A robot's two fingers hold dental instruments of up to 0.5 kg while accelerating sideways at up to 18 m/s², from a 1.6 mm bur to a 25 mm handpiece, and each needs a soft gripping face that comes off by hand for the autoclave at 134 °C and goes back without tools. The fingertip is a steel plate 25 long, 12 high and 2.5 thick, with two 3 mm holes 7 mm either side of its middle; the metal jaws that carry the fingers have their own faces 6 mm in front of the plate, and would meet there. The grip closes with 9 N, 20 N at most, and instruments must lie in line with the fingertip's length; we use 50 a year.

The face must be soft, grip well and stand steam at 134 °C, so it is silicone, pressed in a small mould.

The pad covers the fingertip, 25 x 12, and is 6.5 thick. That puts its face 0.5 in front of the jaws, so the two pads meet first and the metal never stops the grip short.

A V of 120°, 0.8 deep, runs along the face and lines thin instruments up. With two pads touching, the grooves leave room for 2 × 0.8 × sin 60° = 1.4 mm, so a 1.6 mm bur is held before the faces close. Up to 5.5 mm, an instrument seats on the V's flanks. A thicker one rests on its edges, and a 25 mm handpiece dips in by only 0.08, too little to turn it straight: it must be picked up in line, as the notched combs in the drawers hold it. At 9 N a side, 0.5 kg needs a friction coefficient of 4.9 / 18 = 0.27 at rest, and 10.3 / 18 = 0.57 at 18 m/s² sideways.

Two studs button the pad on. Their 3 mm necks fill the holes, and their 4 mm heads taper, so they push through. Behind the plate the heads' flat shoulders hold the pad, and a firm pull draws them out again because the silicone gives.

The model, in build123d:

```python
"""Finger pad. A shallow V along x holds the instrument in line; two studs button it to its finger, and it pulls off for the autoclave.
y = 0 is level with the jaw's own face; the fingertip's plate begins at y = JAW_W."""

import math
from build123d import *

JAW_W = 6
FINGER_T = 2.5
PAD_L, PAD_H, PAD_GROOVE, PAD_STUD = 25, 12, (120, 0.8), (3, 4, 7)  # groove: angle, depth; studs: neck, head, place
PAD_PROUD = 0.5  # the pads meet before the jaws do; their grooves close on anything over 1.4 across
Y = Vector(0, 1, 0)
BASE = (Align.CENTER, Align.CENTER, Align.MIN)


def at(origin, way, x_way=None):
    """A place whose z points along way."""
    return Plane(origin, x_dir=x_way, z_dir=way).location


def both(size):
    return (-size, size)


def boss(spots, way, d, length, mode=Mode.ADD):
    with Locations(*[at(spot, way) for spot in spots]):
        Cylinder(d / 2, length, align=BASE, mode=mode)


(angle, depth), (neck, head, place), back = PAD_GROOVE, PAD_STUD, JAW_W + FINGER_T
face, mouth = -PAD_PROUD, depth * math.tan(math.radians(angle / 2))
with BuildPart() as p:
    with BuildSketch(Plane.YZ):
        Polygon((face, -PAD_H / 2), (JAW_W, -PAD_H / 2), (JAW_W, PAD_H / 2), (face, PAD_H / 2), (face, mouth), (face + depth, 0), (face, -mouth), align=None)
    extrude(amount=PAD_L / 2, both=True)
    boss([(x, JAW_W, 0) for x in both(place)], Y, neck, FINGER_T)
    with Locations(*[at((x, back, 0), Y) for x in both(place)]):
        Cone(head / 2, neck / 2 - 0.3, 1.3, align=BASE)

result = p.part
```
